- Rear cover of a mower's electrical box, and its control panel. It comes off for battery service.
- Datum: machine's centre plane and floor; (x, z) in mm, x to the left of the machine.
- Opening's surround: a flat steel land, 626 x 234 mm outside, centred at (0, 364.5), 22 to 24 mm wide.
- The box's roof and ends run along the land's edge and stand 10 mm out past it; the floor ends level with it.
- Foam seal: 2.5 mm thick, to be squeezed to 1.6 mm. Spacers under the screws set that gap.
- M5 threads in the land: x = 0, ±150 and ±300 at z = 259.5 and 469.5; also x = ±300 at z = 364.5.
- Stop button at (-115, 425), key switch at (-115, 335), charging socket at (-190, 295): all 22 mm panel units.
- Aerial socket with a 1/4-36 thread at (-255, 295).
- People hit the stop button hard.
- Rain, hard use. 500 a year.

The lid has to press foam evenly between screws 150 mm apart and stand up to blows on the stop button. Stiffness grows with the cube of thickness, so it is 1.9 mm S235, twice as stiff as 1.52 mm sheet.

A flat laser-cut plate is enough, because the land behind it is flat and the spacers fix the gap. No bend means no corner to seal. At 624 x 232 mm it stays 1 mm inside the land's edge all round and drops in without scraping the coating.

Twelve 5.5 mm holes match the threads and lie 11 to 12 mm from the edge, in the middle of the foam's width. Three 22.3 mm holes take the panel units, and a 6.6 mm hole the aerial socket.

The stop button sits high and well clear of the other two units, so a gloved hand finds it. Outer edges are broken by 0.3 mm, since the lid is lifted off by hand.

CAD program (build123d, mm):

```python
"""Box lid, drawn flat: y is the height above the floor, the outer face is at z = 0 and the box lies toward +z."""

from build123d import *

THIN = 1.52
LID_T = 1.9
FRAME_T = 3.42
CLEAR = {3: 3.4, 4: 4.5, 5: 5.5, 6: 6.6, 8: 9, 10: 11, 12: 13}  # holes for screws
EDGE_BREAK, SHORT_CUT = 0.3, 120  # on cut edges that a hand meets, of pieces too large to tumble; holes of a shorter rim stay square
TUBE_R = 4
FRAME_X = 322
SIDE_X = FRAME_X - TUBE_R - FRAME_T  # inner face of a side plate
BOX_LOW = 246
BOX_TOP = 483
BOX_LIP = 24
BOX_IN = SIDE_X - THIN
BOX_MIDDLE = (0, (BOX_LOW + BOX_TOP) / 2)
LID_PITCH = (150, 105)
LID_SCREWS = [(i * LID_PITCH[0], BOX_MIDDLE[1] + j * LID_PITCH[1]) for i in range(-2, 3) for j in (-1, 0, 1) if j or abs(i) == 2]
STOP_AT, SWITCH_AT, SOCKET_AT, AERIAL_AT = (-115, 425), (-115, 335), (-190, 295), (-255, 295)
LID_HOLES = [(STOP_AT, 22.3), (SWITCH_AT, 22.3), (SOCKET_AT, 22.3), (AERIAL_AT, 6.6)]


def rims(sheet):
    """The edges in which the two sides of a sheet, or of a tube's wall, meet its outline and its openings."""
    beside = {e: [f for f in sheet.faces() if e in f.edges()] for e in sheet.edges()}
    square = [e for e, faces in beside.items() if faces[0].normal_at(e @ 0.5).get_angle(faces[-1].normal_at(e @ 0.5)) > 30]
    found = []
    for face in sheet.faces().sort_by(SortBy.AREA)[-2:]:
        side = [face]
        for reached in side:  # on round the bends
            side += [f for e in reached.edges() if e not in square for f in beside[e] if f not in side]
        cuts = [e for f in side for e in f.edges() if e in square]
        found += [e for loop in Wire.combine(cuts) if loop.length > SHORT_CUT for e in cuts if loop.distance_to(e @ 0.5) < 0.01]
    return found


LID_FRAME = (2 * BOX_IN, BOX_TOP - BOX_LOW - 2 * THIN)
LID_SIZE, LID_OPENING = [size - 2 for size in LID_FRAME], (2 * (SIDE_X - BOX_LIP - 2), BOX_TOP - BOX_LOW - 2 * BOX_LIP)


def lid_plate(size, thickness, holes, opening=False):
    with BuildPart() as p:
        with BuildSketch():
            with Locations(BOX_MIDDLE):
                RectangleRounded(*size, 1)
                if opening:
                    RectangleRounded(*LID_OPENING, 4, mode=Mode.SUBTRACT)
            for at, d in holes:
                with Locations(at):
                    Circle(d / 2, mode=Mode.SUBTRACT)
        extrude(amount=thickness)
    return p.part


edge = EDGE_BREAK
sheet = lid_plate(LID_SIZE, LID_T, LID_HOLES + [(at, CLEAR[5]) for at in LID_SCREWS])
edge = edge

with BuildPart() as p:
    add(sheet)
    if edge:
        chamfer(rims(p.part), edge)

result = p.part
```
